Design the wrist housing of a palletizing robot. It hangs on one gearbox and holds a second one with its motor.

- Datum: the tilting axis, along y; x forward, z up.
- First gearbox: output face at y = 52, 134 mm across, body toward −y. Twelve M10 × 50 screws on a 100 mm circle, put in from +y, and a 10 mm dowel at x = 57.
- Second gearbox: vertical axis at x = 280. It enters from below. Its 226 mm flange seats at z = −95, with a 196 mm pilot and twelve M8 on a 211 mm circle.
- Its motor stands on z = 5 at x = 209, y = 85: 80 mm pilot, four M8 on a 92 mm square. A 70 mm tube passes the roof on the gearbox's axis, held by four M6 on a 90 mm circle.
- Under the roof, on the same axis, the second gearbox's centre gear runs in a ball bearing 100 mm across, z = −26 to −16.
- Two M12 × 1.5 oil plugs in the roof, at x = 203 and 357, y = 0.
- A hose bracket stands on z = 5, with two M8 at x = 264 and 296, y = −104.
- Two mastering gauges: an M8 cartridge seated at x = 88, y = 80, z = −62, which points to the forearm's drum, and a bracket on a flat at y = 128, with two M6 at x = 269 and 291, z = −89.5.
- The forearm ends in a drum of 114 mm radius about the tilting axis, y = −68 to 30.
- Load: 180 kg at x = 280; 2.4 kN m peak about y.
- Oil inside, water outside. Each kilogram comes off the payload.
- 300 a year.

The housing must hold oil, join two axes at right angles and stay light. One hollow sand casting in aluminium A356 does this without seams that could leak, and a pattern suits 300 a year.

A pot round the vertical axis encloses the second gearbox. It is 270 mm across at its widest, so it stands 31 mm clear of the forearm's drum. Its roof is 20 mm thick. The motor's seat and the tube's face both lie at z = 5.

A cheek leads past the side of the drum to a round hub. The cheek grows wider and flares at the top where it meets the pot, because tilting and side loads both pass there.

The hub's wall is 30 mm thick under the M10 screws. A flat seat 131 mm across leaves room for a steel ring that spreads their pressure over the aluminium. A 5 mm recess centres the gearbox. Machined faces carry 4 mm of stock, and all of them are reached from four sides.

The model, in build123d:

```python
"""Swing frame, the wrist's housing. A5 is the first gearbox and A6 the second; A1 to A3 are the robot's other axes."""

import math
from collections import namedtuple
from dataclasses import dataclass
from functools import cache
from build123d import *

SHOULDER_X, SHOULDER_Z = 350, 675
LOWER_ARM, FOREARM = 1350, 1220
WRIST_OUT, WRIST_DOWN = 280, 250
STOCK = 4  # on cast faces that are machined
DRAFT = 2
LEAD = 1  # lead-in of pilots and seats
WIDE_PLAY = 0.12
PITCH = {3: 0.5, 4: 0.7, 5: 0.8, 6: 1, 8: 1.25, 10: 1.5, 12: 1.75, 16: 2, 20: 2.5, 24: 3}
CLEAR = {3: 3.4, 4: 4.5, 5: 5.5, 6: 6.6, 8: 9, 10: 11, 12: 13.5, 16: 17.5, 20: 22, 24: 26}
HEAD = {3: (5.5, 2.5), 4: (7, 3), 5: (8.5, 4), 6: (10, 5), 8: (13, 6), 10: (16, 8), 12: (18, 10), 16: (24, 14)}
PLUG = (12, 1.5)  # oil plug thread, DIN 908
BASE_TOP = 235
WINDOW_ANGLES = (65, 115, -65, -115)
CHEEK_ROWS = [(5, 47, 84, -78, 78, 66, 66, 0.85, 0.85), (60, 46, 88, -90, 64, 67, 67, 0.85, 0.85), (120, 39, 101, -108, 22, 67, 67, 0.55, 0.85),
              (180, 20, 124, -126, 7, 62, 62, 0.35, 0.85), (245, 20, 96, -132, 6, 60, 60, 0.85, 0.85)]
STOP_R = {"A2": 244, "A3": 205}
STOP_LUG_END = -90
GAUGE_L = 47
GAUGE_STROKE = 5
GAUGE_SEAT = 20
ZERO_ANGLE = {"A2": 120, "A3": 200}
GAUGE_ARM, GAUGE_ARM_T, GAUGE_ARM_SCREWS = 80, 10, 22  # the bracket of A1 and A6
GAUGE_PAD_R, GAUGE_PAD_Z, GAUGE_FLAT, WRIST_GAUGE = 184, 219, (128, -89.5), (88, 80, -62)
SWING_HUB = [(0, 43), (85, 43, 4), (85, 87, 16), (0, 90)]
SWING_POT = [(0, -144), (126, -144, 2), (133, -60, 200), (135, 0), (126, 9), (0, 9)]
FLANGE_L = 85
BRACKET_SCREWS = [(-16, -50), (16, -50)]
FLIP = Rot(180, 0, 0)
RIGHT, LEFT = Rot(90, 0, 0), Rot(-90, 0, 0)  # z toward -Y, and toward +Y


@dataclass(frozen=True)
class Motor:
    """An AC servo motor. z = 0 is its flange face, and its shaft points to -z."""
    width: int
    length: int
    plate: int
    pilot: int
    pitch: int  # of its four screws
    screw: int
    shaft: int
    seal: int  # outside diameter of the DIN 3760 lip seal that keeps the reducer's oil from bearing and brake
    spline: tuple  # module, teeth
    journal: int  # the bore in front of the spline, which centres the pinion
    bolt: int  # length of its screws
    roof: int  # the wall that it stands on, in which they end blind
    plugs: tuple  # threads of the power and the resolver plug

    def at(self, share):
        return round(self.length * share)

    @property
    def pinion_z(self):
        return -self.roof - 5

    @property
    def sockets(self):
        """The mouths of the power and the resolver socket."""
        return [Pos(self.width / 2 + 9 + plug // 2, -35, self.at(share)) * RIGHT for plug, share in zip(self.plugs, (0.68, 0.88))]


LARGE = Motor(180, 245, 14, 130, 152, 12, 40, 55, (1.25, 20), 28, 30, 30, (40, 23))
SMALL = Motor(110, 205, 10, 80, 92, 8, 30, 42, (1, 18), 21, 20, 20, (23, 23))


@dataclass(frozen=True)
class Drive:
    """A cycloidal reducer with its motor. z = 0 is the carrier's output face, and the motor lies toward +z"""
    flange: float  # radii of the case
    pilot: float
    seat: float
    ball: int  # section of the main bearings
    length: int
    rim: int  # thickness of the case's flange
    pins: int
    pin_r: float
    throw: float
    bore: float
    cam: int  # radius of the cranks' eccentric bearings
    gears: tuple  # module, teeth of the sun and of a crank, width
    case_screws: tuple  # number, size, length
    out_screws: tuple  # number, size, length, radius
    motor: Motor
    motor_z: int
    motor_turn: int
    wheel: tuple = None  # first stage of a hollow reducer: module, teeth of the pinion and of the wheel, width
    hub: tuple = None  # the two ball bearings of its centre gear: bore, diameter, width
    hub_roof: int = 0  # the wall over the upper one, in which the cable tube's screws end blind
    through: bool = False  # the carrier is bolted through its posts
    plug_turn: int = 90
    dowel: tuple = None  # a flattened pin in the carrier's face: diameter, length, radius
    washer: int = 0  # thickness of a steel ring under the output screws' heads

    @property
    def lip(self):
        return self.seat - self.ball + self.ball // 3

    @property
    def face(self):
        return self.length - 14

    @property
    def pin_circle(self):
        return self.seat - self.ball // 3

    @property
    def disc_t(self):
        return round(self.length * 0.16)

    @property
    def cell(self):
        """The room between the carrier's two plates."""
        low = round(self.length * 0.37)
        return low, low + 2 * self.disc_t + 3

    @property
    def crank_r(self):
        return self.gears[0] * (self.gears[1] + self.gears[2]) / 2

    @property
    def post(self):
        """Radius and width of the carrier's posts."""
        width = round(min(self.cam * 1.25, (self.seat - self.ball - self.bore) / 2))
        return self.seat - self.ball - self.ball // 2 - width / 2, width

    @property
    def crank_d(self):
        return self.cam * (1.4 if self.wheel else 1.6)

    @property
    def hub_z(self):
        """Where the centre gear's bearings begin: one lies in the carrier, one in a boss under the housing's roof."""
        return self.length - self.hub[2], self.motor_z - self.hub_roof - self.hub[2]

    @property
    def hub_boss(self):
        """That boss's radius, and z of its face."""
        return self.hub[1] / 2 + 9, self.hub_z[1] + 2

    @property
    def offset(self):
        return self.wheel[0] * (self.wheel[1] + self.wheel[2]) / 2 if self.wheel else 0

    @property
    def pinion(self):
        module, teeth, _, width = self.wheel or self.gears
        return module, teeth, width + 2

    @property
    def sun_ratio(self):
        return 1 + self.pins * self.gears[2] / self.gears[1]

    @property
    def motor_seat(self):
        return Pos(self.offset, 0, self.motor_z) * Rot(0, 0, self.motor_turn)

    @property
    def tube_r(self):
        return self.bore - 1

    @property
    def case_holes(self):
        return ring((self.flange + self.pilot) / 2, self.case_screws[0], 180 / self.case_screws[0])

    @property
    def out_holes(self):
        number, _, _, radius = self.out_screws
        return [at for a in (47, 60, 73) for at in ring(radius, 3, a)] + ring(INNER_SCREW_R, 3, 60) if self.through else ring(radius, number, 180 / number)

    @property
    def out_grip(self):
        """What an output screw passes before it reaches its thread."""
        return self.length - POST_SCREW_SUNK if self.through else self.out_screws[2] - round(self.out_screws[1] * 1.5)

    @property
    def tube_screws(self):
        return [Pos(0, 0, self.motor_z) * at for at in ring(self.tube_r + 10, 4, 45)]

    @property
    def oil_plugs(self):
        """On a level axis the upper one fills and the lower one drains. A1 drains through the base, A6 with the wrist turned over."""
        radius = self.tube_r + 42 if self.wheel else self.pilot - 15
        return [Pos(0, 0, self.motor_z - self.motor.roof + PLUG[0]) * at for at in ring(radius, 2, self.plug_turn)]

    @property
    def sump_r(self):
        """The shallow pocket under a hollow carrier, whose O-ring keeps the oil from the output screws."""
        return self.out_screws[3] - round(1.65 * self.out_screws[1])


DRIVES = {
    "A1": Drive(200, 178, 165, 28, 140, 30, 52, 5, 2, 51, 27, (2, 66, 39, 14), (16, 12, 50), (18, 16, 60, 122), LARGE, 218, 90, wheel=(2.5, 19, 113, 22), hub=(110, 140, 16), hub_roof=26, plug_turn=130),
    "A2": Drive(190, 165, 153, 20, 135, 30, 52, 5, 1.8, 20, 27, (2, 15, 66, 12), (20, 12, 65), (12, 16, 140, 110), LARGE, 185, -90, through=True, dowel=(16, 40, 110)),
    "A3": Drive(158, 137, 126, 16, 115, 24, 52, 4, 1.4, 16, 21, (1.5, 15, 63, 12), (20, 10, 45), (24, 12, 45, 85), LARGE, 165, 90, dowel=(12, 30, 103)),
    "A5": Drive(97, 82, 75, 12, 76, 16, 40, 3, 1.1, 12, 13, (1.25, 14, 49, 12), (12, 8, 30), (12, 10, 50, 50), SMALL, 116, -90, dowel=(10, 24, 57), washer=5),
    "A6": Drive(113, 98, 90, 14, 84, 16, 40, 3, 1.4, 36, 14, (1.25, 69, 30, 8), (12, 8, 30), (12, 8, 40, 68), SMALL, 170, -90, wheel=(1.5, 27, 121, 14), hub=(80, 100, 10), hub_roof=21, plug_turn=50),
}
A1, A2, A3, A5, A6 = DRIVES.values()
PRESSURE_RING = (70, 130)  # spreads the 48 kN of each of A5's screws over the aluminium, 70 MPa on average
INNER_SCREW_R = 82
POST_SCREW_SUNK = 20
RECESS = 5
IN_HOUSING = {"A1": Pos(0, 0, BASE_TOP) * Rot(0, 0, 90), "A2": Pos(SHOULDER_X, -281, SHOULDER_Z) * LEFT, "A3": Pos(0, -125, 0) * LEFT,
              "A5": Pos(FOREARM, 52, 0) * RIGHT, "A6": Pos(WRIST_OUT, 0, FLANGE_L - WRIST_DOWN) * Rot(0, 0, 130)}
ON_CARRIER = {"A1": Pos(0, 0, BASE_TOP), "A2": Pos(0, IN_HOUSING["A2"].position.Y, 0) * LEFT, "A3": Pos(LOWER_ARM, 0, 0) * IN_HOUSING["A3"],
              "A5": Pos(-FOREARM, 0, 0) * IN_HOUSING["A5"], "A6": Pos(0, 0, FLANGE_L)}
MAST_SEAT = Pos(WRIST_OUT, -54, FLANGE_L - WRIST_DOWN + A6.motor_z)


def ring(radius, number, start=0):
    return [Pos(*polar(radius, start + 360 * k / number)) for k in range(number)]


def polar(radius, angle):
    return radius * math.cos(math.radians(angle)), radius * math.sin(math.radians(angle))


def grid(pitch):
    return [Pos(i * pitch[0] / 2, j * pitch[1] / 2) for i in (-1, 1) for j in (-1, 1)]


def outline(corners):
    """A face in XY through corners (x, y) or (x, y, radius)."""
    points, ends = [Vector(*c[:2]) for c in corners], []
    for k, (corner, here) in enumerate(zip(corners, points)):
        if len(corner) == 2:
            ends.append((here,))
            continue
        back, on = (points[k - 1] - here).normalized(), (points[(k + 1) % len(points)] - here).normalized()
        half = math.acos(back.dot(on)) / 2
        leg = corner[2] / math.tan(half)
        ends.append((here + back * leg, here + (back + on).normalized() * (corner[2] / math.sin(half) - corner[2]), here + on * leg))
    edges = []
    for k, end in enumerate(ends):
        edges.append(Edge.make_line(ends[k - 1][-1], end[0]))
        if len(end) == 3:
            edges.append(Edge.make_three_point_arc(*end))
    face = Face(Wire(edges))
    return face if face.normal_at().Z > 0 else -face


def half_section(corners):
    """The same from corners (radius, z), to be revolved about Z."""
    return Plane.XZ * outline(corners)


def spun(corners, at=Pos()):
    return at * Rot(0, 0, 37) * Solid.revolve(half_section(corners), 360, Axis.Z)


def rod(d, z0, z1, at=Pos()):
    return at * Pos(0, 0, z0) * Rot(0, 0, 37) * Solid.make_cylinder(d / 2, z1 - z0)


def panel(w, h, r):
    return outline([(i * w / 2, j * h / 2, r) for i, j in ((-1, -1), (1, -1), (1, 1), (-1, 1))])


def section(x, y0, y1, z0, z1, crown0, crown1, full0, full1):
    """An outline across X. It is widest at z = 0, the parting, and leans in from there by the draft."""
    edges = []
    for y, z, crown, full, way in ((y1, z1, crown1, full1, 1), (y0, z1, crown1, full1, -1), (y0, z0, crown0, full0, 1), (y1, z0, crown0, full0, -1)):
        side, top = Vector(x, y, 0), Vector(x, crown, z)
        corner = Vector(x, y - math.copysign(z * math.tan(math.radians(DRAFT)), y - crown), z)
        edges.append(Edge.make_bezier(*[side, side + (corner - side) * full, top + (corner - top) * full, top][::way]))
    return Wire(edges)


def even(rows, count):
    """Rows at even steps, on curves that pass through the given ones without overshoot."""
    steps = [math.hypot(b[0] - a[0], 2 * max(abs(v - u) for u, v in zip(a[1:5], b[1:5]))) for a, b in zip(rows, rows[1:])]
    rates = [[(v - u) / h for u, v in zip(a, b)] for a, b, h in zip(rows, rows[1:], steps)]
    slopes = [rates[0], *([2 * p * q / (p + q) if p * q > 0 else 0 for p, q in zip(a, b)] for a, b in zip(rates, rates[1:])), rates[-1]]
    for i in range(count):
        s, k = i * sum(steps) / (count - 1), 0
        while k < len(steps) - 1 and s > steps[k]:
            s, k = s - steps[k], k + 1
        t, h = s / steps[k], steps[k]
        yield [(1 + 2 * t) * (1 - t) ** 2 * a + t * (1 - t) ** 2 * h * p + t * t * (3 - 2 * t) * b + t * t * (t - 1) * h * q
               for a, b, p, q in zip(rows[k], rows[k + 1], slopes[k], slopes[k + 1])]


def body(rows, at=Plane.XY):
    return Solid.make_loft([at * section(*row) for row in even(rows, 5 * len(rows) // 2)])


Cut = namedtuple("Cut", "kind at d depth more")


def cuts(kind, places, d, depth, more=0):
    more = more or (PITCH[d] if kind == "tap" else 0)
    return [Cut(kind, at, d, depth, more) for at in ([places] if isinstance(places, Location) else places)]


def within(frame, features):
    return [cut._replace(at=frame * cut.at) for cut in features]


def machine(features):
    """Takes the features off the part that is being built."""
    tools = []
    for kind, at, d, depth, more in features:
        r = d / 2
        if kind == "face":
            tool = rod(d, 0, depth, at)
        elif kind == "pad":
            tool = at * Pos(-r, -more / 2) * Solid.make_box(d, more, depth)
        elif kind == "bore":
            tool = spun([(0, -depth), (r, -depth), (r, -LEAD), (r + LEAD, 0), (0, 0)], at)
        elif kind == "slot":
            tool = at * Solid.extrude(panel(more + d, d, r - 0.01), (0, 0, -depth))
        elif kind == "notch":
            tool = at * Solid.make_loft([Pos(0, 0, -z) * panel(more + d - 2 * z, d - 2 * z, r - z - 0.01).outer_wire() for z in (0, depth - 0.1)], True)
        elif kind == "tap":
            core = r - more / 2
            tool = spun([(0, -depth - 2 * more), (core, -depth - 2 * more), (core, -depth), (r, -depth), (r, 0), (0, 0)], at)
        else:
            tool = rod(d, -depth, 0, at)
        tools.append(tool)
    if tools:
        add(tools, mode=Mode.SUBTRACT)


def gear_room(axis, mouth=-40):
    """The cored room for a reducer and its gears, open at both ends."""
    g, at = DRIVES[axis], IN_HOUSING[axis]
    roof, wall = g.motor_z - g.motor.roof, g.pilot - STOCK
    bell = [(wall, mouth)] if g.through else [(g.flange + 6, mouth), (g.flange + 6, g.face - STOCK), (wall, g.face - STOCK)]
    neck, ceiling = [], roof
    if g.hub:
        (outer, face), inner, ceiling = g.hub_boss, g.hub[1] / 2 - STOCK, g.motor_z - g.hub_roof - STOCK
        neck = [(outer + 1, roof, 2), (outer, face - STOCK), (inner, face - STOCK), (inner, ceiling)]
    rooms = [spun([(0, mouth), *bell, (wall, roof, 3), *neck, (0, ceiling)], at), rod(g.motor.shaft + 24, g.motor.pinion_z - g.pinion[2] - 10, 50, at * g.motor_seat)]
    return rooms + [rod(2 * (g.tube_r - STOCK), ceiling - 5, g.motor_z + 50, at)] * bool(g.wheel)


def housing_cuts(axis):
    """Seats and holes for a reducer's case, its motor, its oil plugs, its centre gear and its cable tube."""
    g, motor = DRIVES[axis], DRIVES[axis].motor
    face, size = Pos(0, 0, g.face) * FLIP, g.case_screws[1]
    features = cuts("face", face, 2 * g.flange + 6, STOCK + 1, 2 * (g.pilot - STOCK)) + cuts("bore", face, 2 * g.pilot, 14, 2 * (g.pilot - STOCK))
    if g.through:
        seats = [at * Pos(0, 0, g.face + 42) for at in g.case_holes]
        features += cuts("face", seats, 20, 6) + cuts("drill", seats, CLEAR[size], 44)
    else:
        features += cuts("tap", [at * face for at in g.case_holes], size, g.case_screws[2] - g.rim + 3)
    features += cuts("bore", g.motor_seat, motor.pilot, 10, motor.shaft + 24) + cuts("tap", [g.motor_seat * at for at in grid([motor.pitch] * 2)], motor.screw,
                                                                                        motor.bolt - motor.plate + math.ceil(1.5 * PITCH[motor.screw]))
    features += cuts("face", g.oil_plugs, 20, motor.roof - PLUG[0] + 1) + cuts("tap", g.oil_plugs, PLUG[0], 17, PLUG[1])
    if g.wheel:
        (bore, d, _), (outer, face), floor = g.hub, g.hub_boss, g.hub_z[1] + g.hub[2]
        seat = d + WIDE_PLAY / 2 * (d > 100)  # F7 where it is milled, H7 where it is bored
        features += cuts("face", Pos(0, 0, face) * FLIP, 2 * outer + 4, STOCK + 1, d - 2 * STOCK) + cuts("bore", Pos(0, 0, face) * FLIP, seat, floor - face, seat - 2 * STOCK)
        features += cuts("face", Pos(0, 0, floor + 1.5) * FLIP, (bore + d) / 2, STOCK + 1.5, 2 * (g.tube_r - STOCK))
        features += cuts("bore", Pos(0, 0, g.motor_z), 2 * g.tube_r, motor.roof + 2, 2 * (g.tube_r - STOCK)) + cuts("tap", g.tube_screws, 6, 12)
    return within(IN_HOUSING[axis], features)


def carrier_cuts(axis, face_d, sunk, open_d=0):
    """The seat and the holes for a reducer's carrier; sunk: how deep the screws' heads lie."""
    g = DRIVES[axis]
    rim, size = Pos(0, 0, RECESS), g.out_screws[1]
    features = cuts("face", rim, face_d, STOCK + 1, open_d) + cuts("bore", rim, 2 * g.lip, RECESS, open_d)
    if g.dowel:
        features += cuts("ream", Pos(g.dowel[2], 0), g.dowel[0], g.dowel[1] / 2)
    if g.through:
        features += cuts("tap", g.out_holes, size, g.out_screws[2] - g.out_grip + 3)
    else:
        seat = Pos(0, 0, g.washer - g.out_grip) * FLIP
        features += cuts("drill", g.out_holes, CLEAR[size], g.out_grip + 1)
        features += cuts("face", seat, PRESSURE_RING[1] + 1, sunk) if g.washer else cuts("face", [at * seat for at in g.out_holes], HEAD[size][0] + 2, sunk)
    return within(ON_CARRIER[axis], features)


def tapped_through(places, size, thread, wall):
    return cuts("tap", places, size, thread) + cuts("drill", places, size - PITCH[size], wall)


def on_stop_circle(axis, angle, y):
    """A place in a housing on the path of the stop lug, with x outward and z toward the lower arm."""
    centre = IN_HOUSING[axis].position
    return Pos(centre.X, y, centre.Z) * RIGHT * Rot(0, 0, angle) * Pos(STOP_R[axis], 0)


GAUGE_ARMS = {"A1": Rot(0, 0, WINDOW_ANGLES[2]) * Pos(GAUGE_PAD_R, 0, GAUGE_PAD_Z), "A6": Pos(WRIST_OUT, *GAUGE_FLAT) * LEFT * Rot(0, 0, 90)}
GAUGE_ARM_HOLES = [Pos(0, side * GAUGE_ARM_SCREWS / 2) for side in (1, -1)]
TO_NOTCH, NOTCH_Y = Pos(0, 0, -GAUGE_L - GAUGE_STROKE), STOP_LUG_END - 2
GAUGE_SEATS = {"A1": GAUGE_ARMS["A1"] * Pos(GAUGE_ARM, 0) * FLIP, "A5": Pos(WRIST_GAUGE) * LEFT * Rot(0, 0, -math.degrees(math.atan2(WRIST_GAUGE[2], WRIST_GAUGE[0]))),
               "A6": GAUGE_ARMS["A6"] * Pos(GAUGE_ARM, 0, GAUGE_ARM_T), **{axis: on_stop_circle(axis, ZERO_ANGLE[axis], NOTCH_Y) * TO_NOTCH * FLIP for axis in STOP_R}}


def gauge_cuts(axis, sunk):
    return cuts("face", GAUGE_SEATS[axis], GAUGE_SEAT, sunk) + tapped_through(GAUGE_SEATS[axis], 8, 13, GAUGE_L)


def gauge_arm_cuts(axis, pad_at, *pad):
    return within(GAUGE_ARMS[axis], cuts("pad", Pos(pad_at, 0), *pad) + cuts("tap", GAUGE_ARM_HOLES, 6, 12))


SWING_GATE = Pos(WRIST_OUT, -133, 3) * RIGHT
SWING_FRAME_CUTS = [
    *cuts("face", IN_HOUSING["A6"] * Pos(0, 0, A6.motor_z), 272, 10, 2 * (A6.tube_r - STOCK)), *cuts("face", IN_HOUSING["A6"] * A6.motor_seat, 160, 20, SMALL.shaft + 24),
    *housing_cuts("A6"), *cuts("tap", [MAST_SEAT * Pos(*at) for at in BRACKET_SCREWS], 8, 14), *carrier_cuts("A5", 184, 10),
    *cuts("face", SWING_GATE, 48, STOCK + 3), *gauge_cuts("A5", 12), *gauge_arm_cuts("A6", 16, 50, 6, 64),
]


@cache
def swing_frame_skin():
    motor = (IN_HOUSING["A6"] * A6.motor_seat).position
    with BuildPart() as part:
        add(spun(SWING_POT, Pos(WRIST_OUT, 0, 0)))
        add(spun([(0, -62), (44, -62, 10), (76, -28, 10), (78, 0), (77, 9), (0, 9)], Pos(motor.X, motor.Y)))
        add(body(CHEEK_ROWS))
        add(spun(SWING_HUB, LEFT))
    return part.part


@cache
def swing_frame_room():
    with BuildPart() as part:
        add(gear_room("A6"))
    return part.part


skin = swing_frame_skin()
room = swing_frame_room()
features = SWING_FRAME_CUTS

with BuildPart() as part:
    add(skin)
    add(room, mode=Mode.SUBTRACT)
    machine(features)

result = part.part
```
